- Housing over the main roller of a robot vacuum. Datum: floor under the robot's centre, x right, y forward, z up; mm.
- Roller: radius 20 over its blades, axis along x at y −22, z 19, put in from below. A bearing block 13.6 wide holds its left end, x −87 to −79.
- Gearbox on the right, its face at x 80, with screws at (y, z) = (−20, 45) and (5, 20.3). An 18 mm boss round the roller's axis enters 2.9, and a 5.6 mm boss at (−13.7, 30.8) enters 2.5.
- Chassis: floor top at z 13, opening 159.8 x 47.4, widened on the left to x −90.2 between y −31.5 and −12.5, screw holes at (±30, 5), (−84, −40), (85, −41.5).
- Bin behind, front at y −51.2, with an 84 x 10 port at z 31; a 4 mm foam gasket goes between.
- Air duct above, underside at z 42, with lugs at (±52, −31), z 54.5.
- A guard below clips on at x ±50 in front and ±62 behind.
- A jammed roller twists with 0.28 N m.
- 100,000 a year.

Air should carry the dirt back, not leak past the roller, so the hood follows the blades closely: 0.5 mm above them and about 1 mm before and behind. Its front upper edge is rounded to 22 mm outside, to follow the roller.

It is one PC-ABS V0 moulding with 2.3 mm walls. The mould opens downward, as the roller goes in; one slide forms the port and another the face for the gearbox.

The port stands out to y −48.35 and leaves 2.9 mm before the bin, which squeezes the 4 mm gasket by 28%.

The gearbox's two screws are 35 mm apart, so a jam loads each with 0.28 N m / 0.035 m = 8 N, little for tapping screws in plastic. An open slot in that face lets the gearbox's large boss in, and a 5.9 mm hole the small one.

Four feet take the chassis's screws, two tall bosses carry the duct, and four ledges hold the guard's clips. A narrow extension on the left houses the bearing block.

The model, in CadQuery:

```python
"""Roller tray."""

import math
import cadquery as cq


def polar(r, angle, at=(0, 0)):
    return at[0] + r * math.cos(math.radians(angle)), at[1] + r * math.sin(math.radians(angle))


def lean(height):
    """How far a drafted wall moves over its height."""
    return height * math.tan(math.radians(DEEP))


DRAFT, DEEP = 1, 0.6  # draft of short and of deep walls
PILOT = 2.3
BOSS = 6.5
FLOOR_Z = 13
ROLLER = (-22, 19)
TRAY_X, TRAY_Y, TRAY_Z, GUARD_Z = 79.7, (-45.5, 1.5), 41.8, (6, 8)
TRAY_SCREWS = [(30, 5), (-30, 5), (-84, -40), (85, -41.5)]
GUARD_CLIPS = [(50, 1), (-50, 1), (62, -1), (-62, -1)]  # x, and front or rear
DRIVE_X = 80
ROLLER_STAGE = (0.6, 12, 36)
IDLER_BOSS = 5.6
IDLER_ANGLE = 55
IDLER = polar(ROLLER_STAGE[0] * (ROLLER_STAGE[1] + ROLLER_STAGE[2]) / 2, IDLER_ANGLE, ROLLER)
DRIVE_SCREWS = [(-20, 45), (5, 20.3)]
PORT_Y = -48.25
PORT_W = 84
PORT_H = 10
DIRT_Z = 31
DIRT_Y = PORT_Y - 0.1  # the bin's front wall leans away below
DUCT_Z, DUCT_SCREWS = (42, 54.5, 57), [(52, -31), (-52, -31)]


def level(z):
    return cq.Workplane("XY", origin=(0, 0, z))


def drive(x=0):
    """Sketches in y and z, at x from the drive's face."""
    return cq.Workplane("YZ", origin=(DRIVE_X + x, 0, 0))


def block(x0, x1, y0, y1, z0, z1):
    """A drafted block that narrows from z0 to z1."""
    return (
        level(z0)
        .moveTo((x0 + x1) / 2, (y0 + y1) / 2)
        .rect(x1 - x0, y1 - y0)
        .extrude(z1 - z0, taper=DRAFT)
    )


def hull(work, *circles):
    """The band round circles (x, y, r) that are listed anticlockwise."""
    pairs = list(zip(circles, circles[1:] + circles[:1]))
    turns = [math.degrees(math.atan2(b[1] - a[1], b[0] - a[0]) - math.acos((a[2] - b[2]) / math.dist(a[:2], b[:2])))
             for a, b in pairs]
    work = work.moveTo(*polar(circles[0][2], turns[-1], circles[0]))
    for k, (a, b) in enumerate(pairs):
        sweep_angle = (turns[k] - turns[k - 1]) % 360
        work = work.threePointArc(
            polar(a[2], turns[k - 1] + sweep_angle / 2, a), polar(a[2], turns[k], a)
        ).lineTo(*polar(b[2], turns[k], b))
    return work.close()


def bore(work, spots, z0, z1, lead):
    """Pilot holes from their mouth at z0 to z1, with draft and a lead-in chamfer."""
    way, draft_r = math.copysign(1, z1 - z0), lean(abs(z1 - z0) / 2)
    r = PILOT / 2 + draft_r
    tool = (
        cq.Workplane("XZ")
        .polyline([(0, z0), (r + lead, z0), (r, z0 + way * lead), (PILOT / 2 - draft_r, z1), (0, z1)])
        .close()
        .revolve(360, (0, 0), (0, 1))
        .val()
    )
    return work.pushPoints(spots).eachpoint(lambda loc: tool.moved(loc), True)


def port(more=0):
    return cq.Sketch().rect(PORT_W + 2 * more, PORT_H + 2 * more).vertices().fillet(2 + more)


def trough(less, low):
    """The tray's hood, its front rounded over the roller."""
    return (
        block(less - TRAY_X, TRAY_X - less, TRAY_Y[0] + less, TRAY_Y[1] - less, low, TRAY_Z - less)
        .faces(">Z")
        .edges(">Y")
        .fillet(22 - less)
    )


def make_roller_tray():
    low, (y, z) = GUARD_Z[1], ROLLER
    body = (
        trough(0, FLOOR_Z)
        .union(block(-TRAY_X, TRAY_X, *TRAY_Y, FLOOR_Z, low))
        .union(block(-90, -75, y - 9.3, y + 9.3, FLOOR_Z, low))
        .union(block(-90, -75, y - 9.3, y + 9.3, FLOOR_Z, z + 9))
    )
    port_root = TRAY_Y[0] + 1
    body = body.union(
        cq.Workplane("XZ", origin=(0, port_root, DIRT_Z))
        .placeSketch(port(3))
        .extrude(port_root - DIRT_Y, taper=DRAFT)
    )

    # Feet, ledges for the guard's clips, bosses for the duct and the drive
    for x, v in TRAY_SCREWS:
        foot = hull(level(FLOOR_Z), (x, v, BOSS / 2), (max(-78, min(x, 78)), min(v, 1), 1.2))
        body = body.union(foot.extrude(10, taper=DRAFT))
    for x, way in GUARD_CLIPS:
        wall = TRAY_Y[way > 0]
        body = body.union(block(x - 5, x + 5, wall - 1.2, wall + 1.2, FLOOR_Z, 20))
    body = body.union(
        level(TRAY_Z - 1).pushPoints(DUCT_SCREWS).circle(BOSS / 2).extrude(DUCT_Z[1] - TRAY_Z + 1, taper=DRAFT)
    )
    (y1, z1), (y2, z2) = DRIVE_SCREWS
    body = (
        body.union(block(70, 79, y1 - 2.9, y1 + 2.9, TRAY_Z - 1, z1 + 2.8))
        .union(block(70, 79, 0, y2 + 2.9, z2 - 4, z2 + 2.6))
        .union(drive().pushPoints(DRIVE_SCREWS).circle(2.5).extrude(-1.5))
    )

    body = (
        body.cut(trough(2.3, low))
        .cut(block(-87.6, -70, y - 7.1, y + 7.1, low, z + 7))
        .cut(
            cq.Workplane("XZ", origin=(0, DIRT_Y, DIRT_Z))
            .placeSketch(port())
            .extrude(42 + DIRT_Y, taper=DEEP)
        )
        .cut(hull(drive(1), (y, z, 9.1), (y, 0, 9.4)).extrude(-5))
        .cut(drive(1).moveTo(*IDLER).circle((IDLER_BOSS + 0.3) / 2).extrude(-5))
    )
    return (
        body.cut(bore(level(0), TRAY_SCREWS, FLOOR_Z, FLOOR_Z + 8.7, 0.4))
        .cut(bore(level(0), DUCT_SCREWS, DUCT_Z[1], TRAY_Z + 1, 0.4))
        .cut(bore(drive(), DRIVE_SCREWS, 0, -8.5, 0.3))
    )


result = make_roller_tray()
```
